Behind a robot's base, a cable tunnel opens to the dusty space below. This part houses the plugs there, to IP54. Datum: the base's rear face, its centreline, and the foot's underside; spots are (across, up).

- **Base face:** 250 wide, 165 high, M5 threads at (±109, 45), (±109, 128), and for earth at (-109, 88).
- **Rear plate with two connectors, which reach 8 mm in past our rim:** M5 screws at (±113, 20) and (±113, 153).
- **Six leads into the tunnel:** a rubber seal for an opening 100 x 32 at (-38, 50).
- **Battery pack, 18 thick:** M4 screws at (62, 58) and (62, 134).
- **Two hose masts on top, 166 up:** M8 screws 113 to each side, 20 and 70 behind the face. Each hose pulls up to 100 N, 300 mm above.

One per robot, 300 yearly.

The box needs walls, corner bosses and thick pads for the masts in one tight piece. Folded sheet would need welded blocks and sealed seams. At 300 a year I sand cast it in A356, rim down over one core, with 1.2° of draft, and face it on three sides.

The front is a closed wall, since the tunnel behind it is open to dust. The leads pass only through the sealed window. That wall is 8 mm thick, so the battery's M4 screws get two diameters of thread. The other walls are 6 mm.

The box is 96 mm deep. From the connectors' backs to the front wall that leaves 80 mm in which to bend the leads.

Each mast puts up to 100 × 0.3 = 30 N m on its pad, so the pads are solid and tapped M8, 16 mm deep, which is two diameters in aluminium. Bosses in the corners take the rear plate's screws.

The model, in CadQuery:

```python
"""Connector box. Closed toward the base's tunnel by its front wall, in which a split rubber block seals the leads.
The base's rear face lies at X = -270, and the box reaches back from it toward -X. Y is across from the centreline, Z is up from the foot's underside."""

import math
import cadquery as cq

STOCK = 3
PITCH = {3: 0.5, 4: 0.7, 5: 0.8, 6: 1, 8: 1.25, 10: 1.5, 12: 1.75, 16: 2}
TAP_DRILL = {3: 2.5, 4: 3.3, 5: 4.2, 6: 5, 8: 6.8, 10: 8.5, 12: 10.2, 16: 14}
CLEAR = {3: 3.4, 4: 4.5, 5: 5.5, 6: 6.6, 8: 9, 10: 11, 12: 13.5, 16: 18}
DRILL_POINT = 140
DRAFT = 1.2
TUNNEL_X, TUNNEL_W, TUNNEL_H = -270, 250, 165
BOX_RIM = -366
BOX_FLOOR = 8
BOX_WALL = 6
BOX_FRONT = TUNNEL_X - 8
MAST_Z = 166


def grid(us, vs):
    return [(u, v) for u in us for v in vs]


def oblong(width, height, r):
    """A rounded rectangle."""
    return cq.Sketch().rect(width, height).vertices().fillet(r)


def prism(y0, y1, z0, z1, r, start, end):
    """A rounded prism along X that narrows by the draft from start to end."""
    less = (end - start) * math.tan(math.radians(DRAFT))
    width, height = y1 - y0, z1 - z0
    return (
        cq.Workplane("YZ", origin=(start, (y0 + y1) / 2, (z0 + z1) / 2))
        .placeSketch(
            oblong(width, height, r),
            oblong(width - 2 * less, height - 2 * less, r - less).moved(cq.Location((0, 0, end - start))),
        )
        .loft(ruled=True)
    )


def tapped(size, depth):
    """A blind tapped hole, down from the origin."""
    r, core = size / 2, TAP_DRILL[size] / 2
    drilled_to = depth + 3 * PITCH[size]
    tip = drilled_to + core / math.tan(math.radians(DRILL_POINT / 2))
    return (
        cq.Workplane("XZ")
        .polyline([(0, 0), (r, 0), (r, -depth), (core, -depth), (core, -drilled_to), (0, -tip)])
        .close()
        .revolve(360, (0, 0), (0, 1))
        .val()
    )


BOX_SCREWS, BASE_EARTH = grid((-109, 109), (45, 128)), [(-109, 88)]
BATTERY_SCREWS = [(62, 96 - 38), (62, 96 + 38)]
LID_SCREWS, MAST_SCREWS = grid((-113, 113), (20, 153)), grid((-340, -290), (-113, 113))
BOX_WAY = (-38, 50)

# outside, with the mast pads
box = prism(-TUNNEL_W / 2, TUNNEL_W / 2, BOX_FLOOR, TUNNEL_H, 10, BOX_RIM - STOCK, TUNNEL_X + STOCK)
for y0, y1 in ((94, TUNNEL_W / 2 + 1), (-TUNNEL_W / 2 - 1, -94)):
    box = box.union(prism(y0, y1, 136, MAST_Z + 5, 6, BOX_RIM - STOCK, TUNNEL_X + STOCK))

# front face, rim and mast pads
box = box.intersect(
    cq.Workplane("XY", origin=(BOX_RIM, -140, 0)).box(TUNNEL_X - BOX_RIM, 280, MAST_Z, centered=False)
)

# room, with a boss in each corner
room = prism(
    -TUNNEL_W / 2 + BOX_WALL, TUNNEL_W / 2 - BOX_WALL, BOX_FLOOR + BOX_WALL, TUNNEL_H - BOX_WALL,
    10 - BOX_WALL, BOX_RIM - STOCK, BOX_FRONT,
)
boss_length = BOX_FRONT - BOX_RIM + STOCK
boss = cq.Solid.makeCone(
    15, 15 - boss_length * math.tan(math.radians(DRAFT)), boss_length, cq.Vector(0, 0, 0), cq.Vector(0, 0, -1)
)
bosses = (
    cq.Workplane("YZ", origin=(BOX_FRONT, 0, 0))
    .pushPoints(LID_SCREWS)
    .eachpoint(lambda loc: boss.moved(loc), True)
)
box = box.cut(room.cut(bosses))

# window for the leads, base screws and battery screws
front = cq.Workplane("YZ", origin=(TUNNEL_X, 0, 0))
through = BOX_FRONT - 1 - TUNNEL_X
box = (
    box.copyWorkplane(front)
    .placeSketch(oblong(100, 32, 9).moved(cq.Location((*BOX_WAY, 0))))
    .cutBlind(through)
    .copyWorkplane(front)
    .pushPoints(BOX_SCREWS + BASE_EARTH)
    .circle(CLEAR[5] / 2)
    .cutBlind(through)
    .copyWorkplane(front)
    .pushPoints(BATTERY_SCREWS)
    .circle(4 / 2)
    .cutBlind(through)
)

# plate screws
plate_tap = tapped(5, 12)
box = box.cut(
    cq.Workplane("ZY", origin=(BOX_RIM, 0, 0))
    .pushPoints([(z, y) for y, z in LID_SCREWS])
    .eachpoint(lambda loc: plate_tap.moved(loc), True)
)

# mast screws
mast_tap = tapped(8, 16)
box = box.cut(
    cq.Workplane("XY", origin=(0, 0, MAST_Z))
    .pushPoints(MAST_SCREWS)
    .eachpoint(lambda loc: mast_tap.moved(loc), True)
)

result = box
```
